Closes the battery bay in the back of a toy transmitter. Datum: middle of the case at its foot, y up, z forward; the case's back face is at z -24, in mm.

- Recess in the back: 112.4 wide, from y 12.3 to y 50, 1.6 deep, with a tongue-shaped extension 8.4 wide up to y 57.7.
- Two pockets under the recess's lower edge at x ±30, 8.6 wide.
- A nail notch in the back, 9 wide and 3 deep, from y 56.3 to y 62.7. It runs under the upper end of the cover, to lift it by.
- A hole for one 2 mm tapping screw at (0, 53.5), its pan head 1.7 high. The cover must not open without a tool.
- Four AA cells in two rows, axes at y 24.6 and y 39.4, z -14.3. Each is up to 14.5 thick and weighs 23 g. They must not jump off their contacts when shaken.
- The transmitter is often laid on its back, so the cover should lie flush with it.
- The buyer opens it every few weeks. 100,000 a year.

One screw is enough if the other edge hooks in. Two tabs, 8 mm wide and 1.2 mm thick, reach 1.4 mm past the lower edge into the case's pockets. The cover is set in at a slant, swung shut and screwed at an ear on its upper edge.

It is a flat ABS plate, 112 x 37.3 mm, moulded 1.6 mm thick to fill the recess flush. That leaves 0.2 mm round its edge. A pan head would stand 1.7 mm proud, and a transmitter laid on its back would stand on it. So the screw hole has a 90° countersink, 4.4 mm wide at the outer face, and the transmitter's designer is asked to swap the pan-head screw for a countersunk one of the same size. That head is about 1.2 mm high and lies flush in the 1.6 mm plate.

Four low ribs across the inside keep the cells in place. They stand 0.6 mm high, up to z -21.8. The largest AA cell reaches z -21.55, so the ribs stay about 0.2 mm clear and don't bow the cover, yet a shaken cell can hardly move.

Two patches of shallow grooves, 0.3 mm deep, give the thumbs grip. Tabs and ribs all lie on the inner face, so the mould needs no slide.

CAD program (CadQuery, mm):

```python
"""Cell cover. Over the four AA cells, with two tabs, a screw ear and two ribbed thumb grips."""

import cadquery as cq

TX_WALL = 1.6
BACK_Z = -24
TX_CLEAR_D = 2.3
AA_D = 14.3
AA_Y = (24.6, 39.4)
AA_Z = -14.3
COVER_Y, COVER_HALF, COVER_SCREW_Y, COVER_TABS = (12.5, 49.8), 56, 53.5, (-30, 30)
COVER_SINK_D = 4.4                           # the screw's 90° countersink, at the outer face


def oblong(width, length, r):
    """A rectangle with round corners, as a sketch."""
    return cq.Sketch().rect(width, length).vertices().fillet(r)


def drafted(sketch, y, root, tip, draft):
    """A sketch centred at y, set at height root and drawn down to height tip, narrowing by the draft."""
    return (
        cq.Workplane("XY", origin=(0, y, 0))
        .placeSketch(sketch)
        .extrude(root - tip, taper=draft)
        .mirror("XY")
        .translate((0, 0, root))
    )


low, top = COVER_Y
inside = BACK_Z + TX_WALL

cover = drafted(oblong(2 * COVER_HALF, top - low, 3), (low + top) / 2, inside, BACK_Z, 2)
cover = cover.union(drafted(oblong(8, 12, 3.9), COVER_SCREW_Y - 2, inside, BACK_Z, 2))

tabs = (
    cq.Workplane("XY", origin=(0, 0, inside))
    .pushPoints([(x, low + 0.1) for x in COVER_TABS])
    .rect(8, 3)
    .extrude(1.2)
    .edges("|Z")
    .fillet(0.4)
)
cover = cover.union(tabs)

# ribs that keep the cells in
ribs = (
    cq.Workplane("XY", origin=(0, sum(AA_Y) / 2, inside))
    .rarray(27, 1, 4, 1)
    .rect(1.2, 24)
    .extrude(AA_Z - AA_D / 2 - 0.35 - inside)
    .edges("|Z")
    .fillet(0.5)
)
cover = cover.union(ribs)

for k in range(-2, 3):
    grips = (
        cq.Workplane("XY", origin=(0, 0, BACK_Z))
        .pushPoints([(x, 36 + 2.2 * k) for x in COVER_TABS])
        .rect(12 - k * k, 1.1)
        .extrude(0.3)
        .edges("|Z")
        .fillet(0.5)
    )
    cover = cover.cut(grips)

# sunk from outside, so that the screw's head lies flush
outside = cq.Plane(origin=(0, COVER_SCREW_Y, BACK_Z), xDir=(1, 0, 0), normal=(0, 0, -1))
cover = (
    cover.copyWorkplane(cq.Workplane(outside))
    .pushPoints([(0, 0)])
    .cskHole(TX_CLEAR_D, COVER_SINK_D, 90)
)

result = cover
```
